This is the body of a round humidity gauge for a sauna wall. It carries every other piece and lets air reach a sensor behind the dial. Heights run from the outer face of the back.

- Dial: 95.5 mm disc, 0.8 mm thick, underside at 14 mm. Centre it, support its edge, and stop it turning by its lug (1.2 mm wide, 0.6 mm proud, at 12 o'clock).
- In front of the dial: centre a 97.2 mm ring and a 97 mm glass, whose faces are at 18.8 and 20.8 mm.
- A bezel with a 99 mm bore slides over the front. Its edge is then rolled inward at 45 degrees and needs a face to pull against.
- Side openings: at least 600 mm² below the dial, none wider than 4 mm.
- Hangs upright on a 3 to 3.5 mm screw, head up to 7 mm, clear of a mechanism that sweeps 12.2 mm radius about the axis.
- A 3 mm screwdriver must enter on the axis.
- 100 °C, steam; 25 g at most; 30,000 a year.

The mass limit points to aluminium: in 0.5 mm 3003 the case weighs about 16 g, and steel would weigh about 47 g. At this volume it is drawn from one blank, then polished.

The wall is 95 mm across and opens through a 45 degree shoulder to a 98.6 mm collar. The shoulder's inside centres and seats the dial; its outside is the face the bezel pulls on. The collar leaves 0.2 mm round the ring, 0.3 mm round the glass and 0.2 mm inside the bezel. A 2.2 mm round notch in the shoulder takes the dial's lug.

Thirty-two slots, 3 x 9.7 mm, open about 900 mm². They stop at 12.5 mm, below the shoulder's bend. Each group of eight is parallel, so one side stroke pierces it.

The back has an 8 mm hole on the axis. The keyhole enters at 30 mm above it, 8 mm wide, and its 4 mm neck runs up to 39 mm, well outside the mechanism.

The part in FreeCAD (millimetres):

```python
"""Case."""

from math import radians, sin, sqrt
import FreeCAD as App
import Part
from FreeCAD import Vector

SHEET = 0.5  # case and bezel
DRAW_R = 2.5 * SHEET
CORNER_R = 0.3
CASE_D, CASE_R = 95, 2
SHOULDER_Z = 14  # where the dial seats and centres on the 45 degree shoulder
COLLAR_D, CASE_H = 98.6, 19.5  # centres the ring and the glass
VENT_W, VENT_H, VENT_Z = 3, 9.7, 2.8
VENTS, VENT_PITCH = 8, 5.1  # one group, pierced in one stroke
VENT_GROUPS = [-52 + 90 * n for n in range(4)]  # degrees
ACCESS_D = 8  # lets a screwdriver reach the mechanism
KEYHOLE_D, KEYHOLE_W = 8, 4  # for a 3 to 3.5 mm wood screw, head to 7 mm
KEYHOLE_Y, KEYHOLE_RISE = 30, 7
KEY_L = 0.6
NOTCH_D = 2.2
DIAL_D = 95.5


def on_shoulder(r, depth):
    """The point at radius r that lies so deep under the dial's conical seat."""
    return r, SHOULDER_Z + r - DIAL_D / 2 - depth / sin(radians(45))


def fillet_round(solid, z, radius):
    """Fillet the circular edge around the Z axis at height z."""
    centre = Vector(0, 0, z)
    edge = min(solid.Edges, key=lambda e: e.CenterOfMass.distanceToPoint(centre))
    return solid.makeFillet(radius, [edge])


def cup_body(inset):
    """The solid within the case's outer surface, moved inward by inset."""
    wall, collar = CASE_D / 2 - inset, COLLAR_D / 2 - inset
    wall_top = on_shoulder(wall, SHEET - inset)
    collar_foot = on_shoulder(collar, SHEET - inset)
    points = [(0, inset), (wall, inset), wall_top, collar_foot, (collar, CASE_H), (0, CASE_H)]
    outline = Part.makePolygon([Vector(r, 0, z) for r, z in points + points[:1]])
    body = Part.Face(outline).revolve(Vector(0, 0, 0), Vector(0, 0, 1), 360)
    body = fillet_round(body, collar_foot[1], DRAW_R + SHEET / 2 - inset)
    body = fillet_round(body, wall_top[1], DRAW_R - SHEET / 2 + inset)
    return fillet_round(body, inset, CASE_R - inset)


cup = cup_body(0).cut(cup_body(SHEET))

vent_top = VENT_Z + VENT_H
a = Vector(0, -VENT_W / 2, VENT_Z + VENT_W / 2)
b = Vector(0, VENT_W / 2, VENT_Z + VENT_W / 2)
c = Vector(0, VENT_W / 2, vent_top)
d = Vector(0, -VENT_W / 2, vent_top)
vent_outline = Part.Wire([
    Part.Arc(a, Vector(0, 0, VENT_Z), b).toShape(),
    Part.LineSegment(b, c).toShape(),
    Part.LineSegment(c, d).toShape(),
    Part.LineSegment(d, a).toShape(),
])
vent = Part.Face(vent_outline).extrude(Vector(CASE_D, 0, 0))
top_edges = [
    e for e in vent.Edges
    if e.BoundBox.XLength > CASE_D / 2 and abs(e.CenterOfMass.z - vent_top) < 0.001
]
vent = vent.makeFillet(CORNER_R, top_edges)
vent_group = Part.makeCompound([
    vent.translated(Vector(0, (n - (VENTS - 1) / 2) * VENT_PITCH, 0)) for n in range(VENTS)
])
case = cup
for angle in VENT_GROUPS:
    case = case.cut(vent_group.rotated(Vector(0, 0, 0), Vector(0, 0, 1), angle))

# access hole and keyhole
access = Part.makeCylinder(ACCESS_D / 2, SHEET)

slot_r = KEYHOLE_W / 2
slot_foot = KEYHOLE_Y + sqrt((KEYHOLE_D / 2) ** 2 - slot_r ** 2)
slot_end = KEYHOLE_Y + KEYHOLE_RISE
a = Vector(-slot_r, slot_foot, 0)
b = Vector(slot_r, slot_foot, 0)
c = Vector(slot_r, slot_end, 0)
d = Vector(-slot_r, slot_end, 0)
keyhole_outline = Part.Wire([
    Part.Arc(a, Vector(0, KEYHOLE_Y - KEYHOLE_D / 2, 0), b).toShape(),
    Part.LineSegment(b, c).toShape(),
    Part.Arc(c, Vector(0, slot_end + slot_r, 0), d).toShape(),
    Part.LineSegment(d, a).toShape(),
])
keyhole = Part.Face(keyhole_outline).extrude(Vector(0, 0, SHEET))

notch_r, notch_z = on_shoulder((DIAL_D + KEY_L) / 2, 0)
notch_dir = Vector(0, 1, -1).normalize()
notch_start = Vector(0, notch_r, notch_z) - notch_dir * (2 * SHEET)
notch = Part.makeCylinder(NOTCH_D / 2, 4 * SHEET, notch_start, notch_dir)

result = case.cut(access).cut(keyhole).cut(notch)
Part.show(result)
```
